Design the rotating base of a robot's camera head. Datum: the pan axis at the base's top face, x to the rear, y to the right.

A round servo horn lies on top: 21 across, 2.5 thick, hub 8.3 across pointing down, four holes on a 15 mm circle for 2 x 6 mm screws. The servo below has its case top at z = -5.5 and a collar up to z = -3.9 within 13 mm of the axis. It stalls at 0.4 N m.

The head's sides have their inner faces at y = ±62.3 and hinge on 2 mm screws at x = 22.5, z = -2.5, which reach 9.2 mm into this piece. The head's front wall rests on top at x = -27 to -22. Fully raised, its stop lands at x = 28 to 31, y = 32 to 37.

A post, 16 long in x and 5 thick, stands at x = 21.5, y = 20.25. Its foot reaches z = -1.5, with screw holes 8 apart. It is pulled 46 N forward and 39 N up, 13 mm above the top. 200 a year.

The hinge line lies 2.5 below the top and the servo's case 5.5 below, so a 5 mm plate puts the hinge screws at mid-thickness and still turns free by 0.5 mm. I rout it from PVC sheet and drill the edges afterwards.

The servo's collar would foul a full plate by 1.1 mm. A relief 28 across and 1.5 deep in the underside leaves 0.4 clear. It also leaves 3.5 mm under the horn, exactly what a 6 mm screw reaches through the 2.5 mm flange. At stall each of the four screws takes 0.4 / (4 x 0.0075) = 13 N.

The plate is 124 wide, 0.3 short of the head's sides at each end. Its bowed front and rear edges carry both the head's front wall and the raised stop. The hinge pilots are 1.6 across and 10 deep.

The post's foot gets a housing 1.5 deep and 5.2 wide, which locates it, with two countersunk screws from below that take the pull.

The model, in build123d:

```python
"""Turntable. Here z = 0 is the underside; the brief's datum, the top face, is at z = 5."""

import math
from functools import cache
from build123d import *

SHEET = 5  # yellow PVC
LEAD_IN = 0.4
UP = (Align.CENTER, Align.CENTER, Align.MIN)
SIDES = (-1, 1)  # left, right
SCREW_CLEAR, SCREW_SINK = 2.7, 5.0  # countersunk plate screw 2.5
SMALL_PILOT = 1.6
HOUSING, HOUSING_PLAY, HOUSING_OVER, HOUSING_R = 1.5, 0.2, 1.2, 1.6
LUG_T = 2.5
HORN_HUB = 8.3
HORN_HOLES = [(7.5 * math.cos(math.radians(a)), 7.5 * math.sin(math.radians(a))) for a in (0, 90, 180, 270)]
TABLE_HALF, TABLE_END, TABLE_MID = 62, 26, 34.5
TABLE_BORE = HORN_HUB + 0.3
RELIEF_D, RELIEF_DEPTH = 28, 1.5  # clears the servo's collar
HORN_TURN = 12
TABLE_PILOTS = [tuple(Vector(p).rotate(Axis.Z, HORN_TURN))[:2] for p in HORN_HOLES]
PIVOT_X = 22.5
PIVOT_DEPTH = 10
SLOT_Y = 31
MINI_Y = SLOT_Y + LUG_T / 2
CRANK_TOP = 14.5
POST_X = 21.5
POST_HALF = 8
POST_Y = MINI_Y - CRANK_TOP + SHEET / 2
POST_SCREWS = (-4, 4)
TABLE_SINKS = [(POST_X + x, POST_Y) for x in POST_SCREWS]
TABLE_HOUSINGS = [(POST_X, POST_Y, 2 * POST_HALF, 0)]
TABLE_EDGE = [(PIVOT_X, s * TABLE_HALF, (0, -s, 0), SMALL_PILOT, PIVOT_DEPTH) for s in SIDES]


def holes(points, d, z=SHEET, depth=None):
    with Locations(*[(x, y, z) for x, y in points]):
        Hole(d / 2, depth)


def countersinks(points, d=SCREW_CLEAR, sink=SCREW_SINK, below=False):
    with Locations(*[Location((x, y, 0 if below else SHEET), (180 * below, 0, 0)) for x, y in points]):
        CounterSinkHole(d / 2, sink / 2, counter_sink_angle=90)


def edge_pilots(pilots):
    for x, y, way, d, depth in pilots:
        with Locations(Plane((x, y, SHEET / 2), z_dir=way)):
            Cylinder(d / 2, depth, align=UP, mode=Mode.SUBTRACT)


def openings(plate, face, least):
    """The edges of the openings in a plate's upper (-1) or lower (0) face that are wider than least."""
    wires = plate.faces().filter_by(Plane.XY).sort_by(Axis.Z)[face].inner_wires()
    return [e for w in wires if min(w.bounding_box().size.X, w.bounding_box().size.Y) > least for e in w.edges()]


def housing(x, y, length, turn):
    with BuildSketch() as outline:
        with Locations((x, y)):
            RectangleRounded(length + 2 * HOUSING_OVER, SHEET + HOUSING_PLAY, HOUSING_R, rotation=turn)
    return outline.sketch


def housings(plate, places, face):
    """Cuts them in a plate's upper (-1) or lower (0) face, with a lead-in."""
    for place in places:
        extrude(housing(*place).moved(Pos(0, 0, SHEET - HOUSING if face else 0)), amount=HOUSING, mode=Mode.SUBTRACT)
    chamfer(openings(plate, face, SHEET), LEAD_IN)


def bowed(half, end, mid):
    """Outline of the turntable: straight ends, bowed front and back."""
    with BuildSketch() as outline:
        with BuildLine():
            for s in SIDES:
                ThreePointArc((s * end, -half), (s * mid, 0), (s * end, half))
                Line((-end, s * half), (end, s * half))
        make_face()
    return outline.sketch


@cache
def make_turntable():
    with BuildPart() as table:
        extrude(bowed(TABLE_HALF, TABLE_END, TABLE_MID), amount=SHEET, dir=(0, 0, 1))
        housings(table, TABLE_HOUSINGS, -1)
        holes([(0, 0)], TABLE_BORE)
        holes([(0, 0)], RELIEF_D, 0, RELIEF_DEPTH)
        holes(TABLE_PILOTS, SMALL_PILOT)
        countersinks(TABLE_SINKS, below=True)
        edge_pilots(TABLE_EDGE)
    return table.part


result = make_turntable()
```
